Two feedback units in a servo motor, a tachogenerator and an encoder, are each held on their seats by three small clamps: 12,000 a year, one design for both.

Each unit has a round rim, nominally 3 mm thick, whose outer face is to be pressed down. An M3 screw stands 4 mm outside the rim's edge, square to the seat, with its thread in the seat. On the encoder the space above the rim is a groove only 3 mm wide and 3 mm deep, with the body at full diameter beyond it. Rims may be up to 0.25 mm thin and must still be held tight. The heaviest unit weighs 280 g. Fitters work at arm's length with a long screwdriver, so the clamp should need no turning into position.

A round clamp works at any angle, so the fitter has nothing to align. It also comes straight off a bar lathe, in free-cutting brass C360.

It is a stepped bush with a 3.4 mm hole for the screw. The 12 mm lip reaches 6 - 4 = 2 mm over the rim, inside the 3 mm depth of the groove. The lip is 2.65 mm thick, so it enters the 3 mm groove with 0.35 mm to spare. The 7.6 mm body below passes the rim's edge with 0.2 mm of clearance.

The body is 2.6 mm high, not 3. On a full rim the clamp rocks a little on this short heel, and the lip bites. On a rim that is 0.25 mm thin, a body of 2.75 mm would come down level and the lip would only touch: the seat would take the screw's pull, and the unit would not be held tight. The 2.6 mm body leaves 2.75 - 2.6 = 0.15 mm under the heel on the thinnest rim, so that the lip bites there too. On a full rim the clamp leans 0.4 mm in 7.8 mm, or 0.27 mm over its height of 5.25 mm. A 3.2 mm hole would give the screw only 0.2 mm of play, so the hole is 3.4 mm.

The model, in build123d:

```python
"""Sensor clamp."""

from build123d import *

SYNCHRO_RIM = 3
CLAMP_BODY, CLAMP_LIP, CLAMP_H = 7.6, 12, 5.25


def outline(points, plane=Plane.XY):
    """A closed outline; a third number rounds that corner."""
    with BuildSketch(plane) as sketch:
        with BuildLine():
            Polyline(*[p[:2] for p in points], close=True)
        make_face()
        for x, y, radius in (p for p in points if len(p) == 3):
            fillet(sketch.vertices().sort_by_distance((x, y, 0))[0], radius)
    return sketch.sketch


def section(points):
    """Half the section of a round feature, as (radius, z)."""
    return outline(points, Plane.XZ)


def turned_ring(outside, inside):
    with BuildPart() as ring:
        revolve(section(outside + inside[::-1]), Axis.Z)
    return ring.part


CLAMP_HEEL = SYNCHRO_RIM - 0.4  # the clamp rocks on this short heel, 0.15 lower than the thinnest rim, so that its lip bites on every rim
SENSOR_CLAMP = ([(CLAMP_LIP / 2, CLAMP_H), (CLAMP_LIP / 2, CLAMP_HEEL), (CLAMP_BODY / 2, CLAMP_HEEL), (CLAMP_BODY / 2, 0)],
                [(1.7, CLAMP_H), (1.7, 0)])  # room for the screw when the clamp leans

result = turned_ring(*SENSOR_CLAMP)
```
